An upright gearmotor stands on top of a walking robot's leg unit. This part covers it and lets its cable out toward the trunk.

Measured from the motor axis and the plate it stands on:
- Motor 36 mm across, 53 mm high.
- M3 threads in the plate at 52 mm radius, at 180°, 72° and −72°.
- Two screw heads on the plate lie under the part and reach out to 32 mm. Others outside it come in to 43.6 mm.
- A 7 mm cable runs down beside the motor and leaves along the plate at −120°. It must not bend tighter than a 21 mm radius.
- Indoor use, with knocks from handling; low mass.
- Four a year, so no tooling.

The cable sets the width. Lying against the motor, its axis is 18 + 3.5 = 21.5 mm out, and a 21 mm bend brings it level at 42.5 mm. A shell 39 mm in radius at the foot holds nearly all of that bend, and also goes over the screw heads that reach 32 mm.

For four a year I print it in PA12 powder, which needs no mould and makes the thin shell and its foot in one piece. The wall is 1.2 mm. The shell tapers to 35 mm at the top, is 66 mm high and has a rounded upper edge. That leaves about 12 mm above the motor.

A foot ring 5 mm thick and 41 mm in radius stiffens the open end and stays 2.6 mm inside the outer screw heads. Three ears run from it to the threads. A slot 10 mm wide and 18 mm high, open at the bottom, faces −120°, so the cover lifts off over the cable.

The model, in build123d:

```python
"""Motor cover."""

import math
from build123d import *

COVER_R, COVER_TOP_R, COVER_H, COVER_WALL = 39, 35, 66, 1.2
COVER_FLANGE, COVER_EAR_R, COVER_EAR_AT, COVER_EARS = (41, 5), 7, 52, (180, 72, -72)
HARNESS_D = 7
HARNESS_TURN = 30  # degrees from -Y toward -X, so that the cable leaves at -120°
CLEAR = {3: 3.4, 4: 4.5, 5: 5.5}
UP = (Align.CENTER, Align.CENTER, Align.MIN)


def polar(r, angle, about=(0, 0)):
    return (about[0] + r * math.cos(math.radians(angle)), about[1] + r * math.sin(math.radians(angle)))


COVER_SCREWS = [polar(COVER_EAR_AT, a) for a in COVER_EARS]

flange_r, flange_t = COVER_FLANGE
with BuildPart() as cover:
    Cone(COVER_R, COVER_TOP_R, COVER_H, align=UP)
    fillet(cover.edges().sort_by(Axis.Z)[-1], 5)
    with BuildSketch():
        Circle(flange_r)
        for angle in COVER_EARS:
            with Locations(polar(COVER_EAR_AT / 2, angle)):
                SlotCenterToCenter(COVER_EAR_AT, 2 * COVER_EAR_R, rotation=angle)
    extrude(amount=flange_t)
    with BuildPart(mode=Mode.SUBTRACT) as room:
        Cone(COVER_R - COVER_WALL, COVER_TOP_R - COVER_WALL + 0.1, COVER_H - COVER_WALL, align=UP)
        fillet(room.edges().sort_by(Axis.Z)[-1], 5 - COVER_WALL)
    with Locations(COVER_SCREWS):
        Hole(CLEAR[3] / 2)
    with BuildSketch(Plane.XZ.rotated((0, 0, -HARNESS_TURN))):  # the harness leaves here, on the trunk's side
        SlotOverall(36, HARNESS_D + 3, rotation=90)
    extrude(amount=2 * COVER_R, mode=Mode.SUBTRACT)

result = cover.part
```
